The motor-driven worm shaft of a gear reducer runs at 1,150 rpm, either way, in two tapered roller bearings inside a cartridge; this part closes the cartridge, backs up the outer bearing's cup and holds a 38 × 55 × 8 mm lip seal in a dusty room. Inward from the cartridge's outer face, its 90 mm H7 bore has a 6 mm oil feed hole straight below the axis at 16 mm, which must stay open to the bearing and seal, and the cup at 21 mm, with rollers inside 70 mm and a 58 mm lock nut turning in front of them; outward, the shaft's 38 mm seal land runs to 17 mm and the coupling hub may start at 20 mm. A 1 mm shim, ground to set the end play, lies on the 152 mm face, six M10 screw places lie on a 124 mm circle, one of them straight above the axis, the cup pushes outward with 7.2 kN when one output idles, and 25 are made a year.

Worm thrust leaves the cup through this part, so the brief asks for a stiff stop as well as a seal holder. It is turned from a sawn slice of S235, which suits 25 round parts a year.

A 22 mm spigot reaches the cup: 21 mm of depth plus the 1 mm shim. Its bore is 78 mm, which gives the lock nut 10 mm of room all round and leaves a rim 6 mm wide that meets only the cup. With its edge chamfered, the rim has about 1,350 mm² of contact, so 7.2 kN presses at 5.3 MPa. The six screws share the thrust at 1.2 kN each.

The spigot would cover the cartridge's oil feed, so it has a 6 mm hole of its own, 17 mm from the flange's seating face, in line with the feed. The part can be screwed on in six positions, though, five of which shut the feed, and the hole itself is out of sight once the spigot is in. So a drilled dimple, 3 mm across and 1 mm deep, marks the outer face, 36 mm from the axis on the oil hole's side; the retainer is fitted with the dimple straight below the axis.

A 3.5 mm web stops the seal in its 55 mm seat. The body ends 16 mm beyond the cartridge, 4 mm short of the coupling hub.

CAD program (CadQuery, mm):

```python
"""Input retainer.

z = 0 is the flange's seating face, on the shim, 1 mm outside the cartridge's outer face; +Z points outward and -Y down.
Names with _Y are places along the worm shaft, from its middle.
"""

import cadquery as cq

END_Y = 325
WORM_BEARING = (40, 90, 25.25, 23, 17)
WORM_SEAL = (38, 55, 8)
SEAL_SINK = 0.5
WORM_END_PLAY = 0.05
WORM_BORE = 100
CARTRIDGE_T = 10
ABUTMENT_D = 78
OIL_HOLE_D = 6
MARK_D, MARK_DEPTH, MARK_R = 3, 1, 36
RETAINER_T, SHIM_T, SPIGOT_PLAY = 12, 1, 0.05
SCREWS = 6
SCREW_CLEAR = 11
WORM_RETAINER_D, WORM_CIRCLE, WORM_BOSS_D, WORM_RETAINER_H = 152, 124, 92, 25
INPUT_H, INPUT_SPIGOT, INPUT_RECESS_Z, SEAL_BACK_D = WORM_RETAINER_H - CARTRIDGE_T, 22, 3, 48
INPUT_SEAL_Z = INPUT_H - WORM_SEAL[2] - SEAL_SINK
PAIR_Y = END_Y + CARTRIDGE_T + SHIM_T - INPUT_SPIGOT - WORM_BEARING[2] - WORM_END_PLAY / 2  # where the two cones meet
OIL_HOLES_Y = (PAIR_Y, PAIR_Y + WORM_BEARING[2] + 5)  # between the cups, and outside the outer one
SPIGOT_OIL_Z = OIL_HOLES_Y[1] - END_Y - CARTRIDGE_T - SHIM_T


def disc(d, z0, z1):
    return cq.Workplane("XY", origin=(0, 0, z0)).circle(d / 2).extrude(z1 - z0)


spigot_d = WORM_BEARING[1] - SPIGOT_PLAY
retainer = (
    disc(WORM_RETAINER_D, 0, RETAINER_T).edges(">Z").fillet(2)
    .union(disc(WORM_BOSS_D, RETAINER_T, INPUT_H).edges(">Z").fillet(2))
    .union(disc(spigot_d, -INPUT_SPIGOT, 0).edges("<Z").chamfer(0.8))
    .cut(disc(ABUTMENT_D, -INPUT_SPIGOT, INPUT_RECESS_Z))  # room for the lock nut
)

# H8 seat of the lip seal
retainer = (
    retainer.copyWorkplane(cq.Workplane("XY", origin=(0, 0, INPUT_H)))
    .cboreHole(SEAL_BACK_D, WORM_SEAL[1], INPUT_H - INPUT_SEAL_Z)
    .edges(">Z").edges(cq.selectors.RadiusNthSelector(0)).chamfer(0.8)
)

oil_hole = cq.Workplane("XZ", origin=(0, 0, SPIGOT_OIL_Z)).circle(OIL_HOLE_D / 2).extrude(WORM_BORE / 2)
retainer = retainer.cut(oil_hole)

# Dimple on the oil hole's side: fitted straight below the axis, so that the hole meets the cartridge's feed
mark = disc(MARK_D, INPUT_H - MARK_DEPTH, INPUT_H).translate((0, -MARK_R, 0))
retainer = retainer.cut(mark)

retainer = (
    retainer.copyWorkplane(cq.Workplane("XY", origin=(0, 0, RETAINER_T)))
    .polarArray(WORM_CIRCLE / 2, 90, 360, SCREWS)
    .hole(SCREW_CLEAR)
)

result = retainer
```
